Charging current enters our vehicle through two sprung copper shoes that ride on floor contacts. Each shoe hangs on two of these pins, which guide it and bring the current up. One pin of each pair takes the whole 50 A.

Measure up from the shoe's top face, z = 0. The shoe is 10 mm thick with a 7 mm hole right through; its underside is the running face and must stay free. The pin slides in a 10.2 mm bore in a plastic block whose top is at z = 53.4. A spring of 11.6 mm bore sits round it. Above the block go a brass washer (M6, 18 mm across, 1.6 thick), a cable's ring terminal and an M6 nut 6.7 mm high. The washer stops the shoe's fall on the block's top. From there the shoe rises 12.3 mm.

The joint to the shoe must conduct and never work loose. Wet floor below. 600 a year.

Brass slides well in plastic, conducts, and cuts fast on a lathe. I turn the pin from drawn 10 mm bar, whose surface serves as the guide as it comes, with 0.2 mm of play in the bore.

The body is 53.35 mm long, from the shoe to the block's top, so the washer on its shoulder is the stop. At 50 A the 10 mm section carries 0.64 A/mm² and stays cool.

Below, a 6.9 mm spigot is silver-soldered into the shoe's 7 mm hole. The gap of 0.05 mm all round draws the solder in, and the joint can't unscrew. The spigot is 9 mm long and ends 1 mm short of the running face.

Above is an M6 thread, 16 mm with its neck, for washer, terminal and nut. The neck of 4.6 mm lets the thread run out, so the washer seats flat on the shoulder.

The part in FreeCAD (millimetres):

```python
"""Shoe pin."""

import FreeCAD as App
import Part
from FreeCAD import Vector

CLEARANCE = 30
PLATE = 6.35
FLOOR_Z = CLEARANCE + PLATE
COLLECTOR = (94, 132, 47)
SHOE = (24, 90, 10)
SHOE_Z = 20
PIN_D = 10
PIN_L = FLOOR_Z + COLLECTOR[2] - SHOE_Z - SHOE[2]


def half_section(points):
    """The (radius, z) outline of a turned piece."""
    corners = [Vector(x, 0, z) for x, z in points]
    return Part.Face(Part.makePolygon(corners + corners[:1]))


r = PIN_D / 2
pin = half_section([(0, -9), (3, -9), (3.45, -8.55), (3.45, 0), (r, 0), (r, PIN_L - 0.5), (r - 0.5, PIN_L), (2.3, PIN_L), (2.3, PIN_L + 1.6), (3, PIN_L + 1.6),
                    (3, PIN_L + 15.4), (2.4, PIN_L + 16), (0, PIN_L + 16)]).revolve(Vector(0, 0, 0), Vector(0, 0, 1), 360)

result = pin
Part.show(result)
```
